Inside the carriage of a small linear drive, the nut turns the rotation of an open, dry Tr12 x 2 screw of aluminium into 33 mm of travel, at 130 rpm and for at least 10,000 cycles. It pulls 40 N in use, about 100 N at the drive's limit and 237 N at the motor's peak, while up to 0.35 N m tries to turn it. The carriage offers an octagonal trough 16.4 mm across its flats and 18.3 mm long, open at the top; from each end of the trough's floor a key 3.7 mm wide reaches 1.8 mm inward and stands up to 6.8 mm from the screw's axis, and the yearly need is 40.

A dry screw and thousands of cycles ask for a plastic that slides without grease, so the nut is acetal. It is turned, with bore and thread cut in one chucking.

The body is 16 mm across and 18 mm long, which uses the trough with 0.2 mm of side play. That leaves 1.75 mm of wall outside the 12.5 mm thread root. About 7.5 full turns carry the load on roughly 34.6 mm² each. The pressure is 0.15 MPa in use and 0.9 MPa at the motor's peak, so strength is no concern and wear is what has to be tested.

A notch at each end, 4 mm wide and 2 mm deep, takes the carriage's keys. The nut can then be laid in from above and cannot turn.

Both mouths are countersunk to 13 mm, just past the thread's root, so that no thin thread end is left to break off when the screw enters.

The model, in build123d:

```python
"""Lead nut."""

import math
from build123d import *

LEAD = 2
NUT_BORE = 10
NUT_ROOT = 12.5
FLANK = 15
GROOVE_TIP = 0.65
THREAD_Y = 159.5
NUT_D, NUT_L, NUT_Y, NUT_EDGE = 16, 18, 193, 0.2
NUT_MOUTH = 13  # countersunk past the root of the thread
KEY_W, KEY_L = 4, 2  # notches that keep the nut from turning


def block(x0, x1, y0, y1, z0, z1, mode=Mode.ADD):
    """A box between two corners, in the part that is being built."""
    with Locations(((x0 + x1) / 2, (y0 + y1) / 2, (z0 + z1) / 2)):
        Box(abs(x1 - x0), abs(y1 - y0), abs(z1 - z0), mode=mode)


def turned(profile):
    """A solid of revolution about z, from its radii and heights."""
    with BuildPart() as solid:
        with BuildSketch(Plane.XZ):
            Polygon(*profile, align=None)
        revolve(axis=Axis.Z)
    return solid.part


def thread_turn(root, crest):
    """One turn of the trapezoidal groove, from its root's radius to past the crest's. It starts on +x at z = 0."""
    mouth = GROOVE_TIP / 2 + abs(crest - root) * math.tan(math.radians(FLANK))
    with BuildPart() as groove:
        with BuildSketch(Plane.XZ):
            Polygon((root, -GROOVE_TIP / 2), (crest, -mouth), (crest, mouth), (root, GROOVE_TIP / 2), align=None)
        sweep(path=Edge.make_helix(LEAD, LEAD, root), is_frenet=True)
    return groove.part


def nut_phase():
    """Where along the nut its groove crosses +x, so that it lies over a crest of the screw."""
    return (THREAD_Y + LEAD / 2 - NUT_Y) % LEAD


with BuildPart() as nut:
    end = [(NUT_BORE / 2, (NUT_MOUTH - NUT_BORE) / 2), (NUT_MOUTH / 2, 0), (NUT_D / 2 - NUT_EDGE, 0), (NUT_D / 2, NUT_EDGE)]
    add(turned([*end, *((r, NUT_L - z) for r, z in reversed(end))]))
    groove = thread_turn(NUT_ROOT / 2, NUT_BORE / 2 - 0.2)
    for k in range(-2, round(NUT_L / LEAD) + 1):
        add(groove.moved(Pos(0, 0, k * LEAD + nut_phase())), mode=Mode.SUBTRACT, clean=False)
    for z in (0, NUT_L):
        block(-KEY_W / 2, KEY_W / 2, 0, NUT_D, z - KEY_L, z + KEY_L, Mode.SUBTRACT)

result = nut.part
```
